A wire rod draws this piece back 10 mm, plus 2 mm in reserve, and two links on it close a toy claw; the pull can reach 100 N. Take x forward from the links' common axis at rest, y from the centre line and depth forward from the joint plane. The links have 5.2 mm eyes, 2.8 mm thick, side by side from depth −2.95 to 2.95; the 1.8 mm rod arrives from behind at depth −1.8, its hook at (−2.1, −14.1) with the tip at depth 4.5; a 6.4 mm spring pushes forward at (−6.4, −9.4), depth 2.9. Fixed guides are a fork 9.5 mm wide from x −29.3 to −22.1, with its floor at depth 6.4, and grooves 5.5 mm wide along the centre line, beginning at depths 7.55 and −3.15. The yearly need is 100,000.

The rod pulls 14.1 mm off the links' line, so the piece wants to turn with 1,410 N mm. A tail 9 mm wide reaches back into the fork and a pin runs in the two grooves. At full stroke they are 19.3 mm apart, so each guide takes 73 N.

Acetal slides dry against the guides and has the strength for the pin, and moulding gives plate, pin, hook boss and spring seat in one piece. The pin is 5 mm thick and runs right through, from depth −5.0 to 10.5, so it is guided beyond the links as well as in front. A 2.4 mm core keeps its wall even. In the pin the links' pull alone makes 50 × (1.75 + 4.85) / 11.6 = 28 MPa.

The plate is 2.8 mm thick at the tail and 4 mm at the front, where pin and hook meet. The hook's hole has a funnel, and two cheeks keep the spring's end from slipping sideways. The channel in which the rod leaves opens by 0.6° a side toward its mouth, from 2.10 to 2.19 mm, so that the mould's core draws out freely. Walls that leaned the other way would narrow it to 2.01 mm and catch on the core.

CAD program (FreeCAD, mm):

```python
"""Slider. The links' common axis at rest stands at x = 390.06, y = 0; z is the depth from the joint plane."""

import FreeCAD as App
import Part
from FreeCAD import Vector
from math import cos, radians, sin, sqrt, tan

WALL = 1.6
RIB = 1.2
RIB_DRAFT = 0.6
ROOT_R = 0.4  # where a rib or boss meets its floor
LEAD_IN = 0.3
PLAY = 0.25  # at each side of a sliding part
TRIGGER_HALF = 5.8
ROD_D = 1.8
ROD_LEVEL = -1.8
HOOK_R = 3.6
HOOK_HOLE_D, HOOK_BOSS_D, HOOK_BOSS_LEVEL, HOOK_GUIDE = 1.9, 4.8, -3.0, 4.0
PULL_ROD_Y, PULL_ROD_X = -14.1, (160.0, 388.0)
SPRING_D = 6.4
SPRING_Y = -9.4
SPRING_LEVEL = 2.9
SPRING_CHEEK = 1.5
PIVOT_X = 409.0
CRANK_R = 11.2
LINK_LENGTH = 22.0
SLIDER_LEVELS, SLIDER_FACE, SLIDER_HALF, SLIDER_TAIL, SLIDER_NOSE = (3.3, 6.1), 7.3, 4.5, 361.5, 3.0
SLIDER_PIN_D, SLIDER_CORE_D, SLIDER_PIN_ENDS = 5.0, 2.4, (-5.0, 10.5)


def slider_x(swing):
    """Where the slider's pin stands when the jaws have closed by this angle."""
    return PIVOT_X - CRANK_R * sin(radians(swing)) - sqrt(LINK_LENGTH**2 - (CRANK_R * cos(radians(swing))) ** 2)


SLIDER_X = slider_x(0)
SLIDER_ARM = PULL_ROD_X[1] - HOOK_GUIDE - 0.3


def outline(corners):
    """A face through corners (x, y, radius), listed anticlockwise."""
    points = [Vector(x, y, 0) for x, y, radius in corners]
    arcs = []
    for i, (x, y, radius) in enumerate(corners):
        corner = points[i]
        before = (points[i - 1] - corner).normalize()
        after = (points[(i + 1) % len(points)] - corner).normalize()
        half = before.getAngle(after) / 2
        setback = radius / tan(half)
        middle = corner + (before + after).normalize() * (radius / sin(half) - radius)
        arcs.append((corner + before * setback, middle, corner + after * setback))
    edges = []
    for i, (start, middle, end) in enumerate(arcs):
        edges.append(Part.LineSegment(arcs[i - 1][2], start).toShape())
        edges.append(Part.Arc(start, middle, end).toShape())
    return Part.Face(Part.Wire(edges))


def prism(face, start, end):
    """The face at level start, drawn to level end."""
    return face.translated(Vector(0, 0, start)).extrude(Vector(0, 0, end - start))


def drafted_prism(corners, start, end, angle):
    """The sharp outline (x, y), listed anticlockwise, drawn from start to end with draft (outward if negative)."""
    points = [Vector(x, y, 0) for x, y in corners]
    inset = abs(end - start) * tan(radians(angle))
    near, far = [], []
    for i, point in enumerate(points):
        a = (point - points[i - 1]).normalize()
        b = (points[(i + 1) % len(points)] - point).normalize()
        n1, n2 = Vector(-a.y, a.x, 0), Vector(-b.y, b.x, 0)
        near.append(point + Vector(0, 0, start))
        far.append(point + (n1 + n2) * (inset / (1 + n1.dot(n2))) + Vector(0, 0, end))
    return Part.makeLoft([Part.makePolygon(near + near[:1]), Part.makePolygon(far + far[:1])], True, True)


def round_feature(at, d, start, end, angle):
    """A post, boss or hole of diameter d at level start, with draft toward level end (outward if negative)."""
    height = abs(end - start)
    way = Vector(0, 0, 1 if end > start else -1)
    return Part.makeCone(d / 2, d / 2 - height * tan(radians(angle)), height, Vector(at[0], at[1], start), way)


def peg(at, d, root, tip, angle=RIB_DRAFT):
    """A pin with a lead-in at its tip."""
    solid = round_feature(at, d, root, tip, angle)
    return solid.makeChamfer(LEAD_IN, [e for e in solid.Edges if abs(e.CenterOfMass.z - tip) < 1e-4])


def hook_boss(at, floor):
    """The boss that takes a rod's hook; the rod leaves toward -x."""
    height = floor + ROOT_R - HOOK_BOSS_LEVEL
    r0 = HOOK_BOSS_D / 2
    r1 = r0 + height * tan(radians(RIB_DRAFT))
    run = HOOK_GUIDE - HOOK_BOSS_D / 2
    up = Vector(0, 0, 1)
    right = Vector(at[0], at[1], HOOK_BOSS_LEVEL)
    left = right - Vector(run, 0, 0)
    section = [left + Vector(0, -r0, 0), left + Vector(0, r0, 0), left + Vector(0, r1, height), left + Vector(0, -r1, height)]
    middle = Part.Face(Part.makePolygon(section + section[:1])).extrude(Vector(run, 0, 0))
    right_end = Part.makeCone(r0, r1, height, right, up, 180).rotated(right, up, -90)
    left_end = Part.makeCone(r0, r1, height, left, up, 180).rotated(left, up, 90)
    return middle.multiFuse([right_end, left_end]).removeSplitter()


def hook_seat(at, length, end):
    """The funnelled hole for a hook, and the channel with a saddle in which the rod leaves, as a list of cutters."""
    x, y = at
    saddle = HOOK_R - ROD_D / 2 - 0.05
    back, floor, bend = -TRIGGER_HALF - 1, ROD_LEVEL + ROD_D / 2 + 0.05, ROD_LEVEL + HOOK_R
    side = y - ROD_D  # clear of the channel's wall
    points = [Vector(px, side, pz) for px, pz in (
        (x - HOOK_R, floor), (x - length, floor), (x - length, back),
        (x + ROD_D / 2 + 0.1, back), (x + ROD_D / 2 + 0.1, bend), (x - ROD_D / 2 - 0.05, bend))]
    middle = Vector(x - HOOK_R + saddle * cos(radians(45)), side, bend - saddle * sin(radians(45)))
    edges = Part.makePolygon(points).Edges + [Part.Arc(points[-1], middle, points[0]).toShape()]
    profile = Part.Face(Part.Wire(edges)).extrude(Vector(0, 2 * ROD_D, 0))

    # the walls open toward the mouth
    top = ROD_D / 2 + 0.15
    bottom = top + (bend - back) * tan(radians(RIB_DRAFT))
    x0 = x - length - 1
    section = [Vector(x0, y - bottom, back), Vector(x0, y + bottom, back), Vector(x0, y + top, bend), Vector(x0, y - top, bend)]
    walls = Part.Face(Part.makePolygon(section + section[:1])).extrude(Vector(length + 4, 0, 0))
    channel = profile.common(walls)

    hole = Part.makeCylinder(HOOK_HOLE_D / 2, end - bend + 0.1, Vector(x, y, bend - 0.1))

    # The lead-in at the mouth
    left, right, half = x - HOOK_R, x + ROD_D / 2 + 0.05, (ROD_D + 0.35) / 2
    flare = drafted_prism([(left, y - half), (right, y - half), (right, y + half), (left, y + half)],
                          HOOK_BOSS_LEVEL + 1.5 * LEAD_IN, HOOK_BOSS_LEVEL - 0.05, -35)
    return [channel, hole, flare]


pin, hook, nose, arm = (SLIDER_X, 0), (PULL_ROD_X[1], PULL_ROD_Y), SLIDER_X + SLIDER_NOSE, SLIDER_ARM
foot = PULL_ROD_Y - HOOK_BOSS_D / 2 - 0.3
front = [(arm, foot, 2), (hook[0] + 2.8, foot, 2.5), (nose, -SLIDER_HALF, 3), (nose, SLIDER_HALF, 2.5)]

slider = prism(outline([(SLIDER_TAIL, -SLIDER_HALF, 1), (arm, -SLIDER_HALF, 1.5), *front, (SLIDER_TAIL, SLIDER_HALF, 1)]), *SLIDER_LEVELS)
slider = slider.fuse(prism(outline([*front, (arm, SLIDER_HALF, 2)]), SLIDER_LEVELS[1], SLIDER_FACE)).removeSplitter()
for root, tip in zip((SLIDER_LEVELS[0], SLIDER_FACE), SLIDER_PIN_ENDS):
    slider = slider.fuse(peg(pin, SLIDER_PIN_D, root, tip))
for end in SLIDER_PIN_ENDS:
    slider = slider.cut(round_feature(pin, SLIDER_CORE_D, SLIDER_LEVELS[0], end, -RIB_DRAFT))
slider = slider.fuse(hook_boss(hook, SLIDER_LEVELS[0])).removeSplitter()

# The spring's seat, between two cheeks
low, high, back = SPRING_Y - SPRING_D / 2 - PLAY, SPRING_Y + SPRING_D / 2 + PLAY, arm - SPRING_CHEEK
slider = slider.fuse(drafted_prism([(back, low - RIB), (arm + WALL, low - RIB), (arm + WALL, high + WALL), (back, high + WALL),
                                    (back, high), (arm, high), (arm, low), (back, low)],
                                   SLIDER_LEVELS[1], SPRING_LEVEL - SPRING_D / 2, RIB_DRAFT)).removeSplitter()
for cutter in hook_seat(hook, HOOK_GUIDE + 1, SLIDER_FACE):
    slider = slider.cut(cutter)

result = slider.removeSplitter()
Part.show(result)
```
